- What it does: seals the two battery leads where they enter a spray drone's body from below, and keeps them off the metal edge.
- Datum: centre of a 36 mm round hole in a 2 mm aluminium plate, on the plate's underside.
- Leads: two, silicone covered, 8.5 mm in diameter, 11 mm either side of the centre and square to the plate. They are threaded through before their ends are fitted.
- Pushed in from below by hand; it must stay in under vibration and light pulls on the leads.
- Room: at least 5 mm free above and below the plate.
- Spray, farm chemicals, sun and warm leads.
- Yearly need: 2,000.

EPDM stands up to weather and water-based chemicals, and is soft enough to snap into place. Compression moulding suits the short, solid shape, with the mould parted under the flange.

The neck is 36.8 mm in diameter for a 36 mm hole, so it seals by a squeeze of 0.4 mm all round. Outside, a flange 40 mm wide and 1.5 mm thick covers the edge of the hole. Inside, a bead 37.2 mm wide catches behind the 2 mm plate. It tapers to 34.8 mm at its tip, which starts the bung in the hole. The bead is low enough to strip out of the mould without a split cavity.

The two lead holes are 8.5 mm, the size of the leads, and the squeezed neck closes them further. About 3 mm of rubber remains outside each one. No slit is needed, as the leads go through before their ends are fitted.

CAD program (FreeCAD, mm):

```python
"""Main bung, drawn upside down: z = 0 is the plate's underside, and +z points down, out of the body."""

import FreeCAD as App
import Part
from FreeCAD import Vector

PLATE_T = 2
MAIN_PADS = [(0, -11), (0, 11)]
MAIN_D = 8.5
MAIN_PORT_D = 36
BUNG_SQUEEZE = 0.4


def revolved(points):
    """Turns (radius, z) points about Z."""
    corners = [Vector(x, 0, z) for x, z in points]
    profile = Part.Face(Part.makePolygon(corners + corners[:1]))
    return profile.revolve(Vector(0, 0, 0), Vector(0, 0, 1), 360)


def lead_holes(leads):
    """Through a rubber piece: two coordinates in the plane and a diameter for each lead."""
    return [Part.makeCylinder(d / 2, 200, Vector(u, v, -100)) for u, v, d in leads]


size = MAIN_PORT_D
wall = PLATE_T
leads = [(x, y, MAIN_D) for x, y in MAIN_PADS]

r = size / 2 + BUNG_SQUEEZE
bung = revolved([(0, 1.5), (r + 1.6, 1.5), (r + 1.6, 0), (r, 0), (r, -wall), (r + 0.2, -wall - 0.2), (r - 1, -wall - 2), (0, -wall - 2)])
bung = bung.cut(lead_holes(leads))

result = bung
Part.show(result)
```
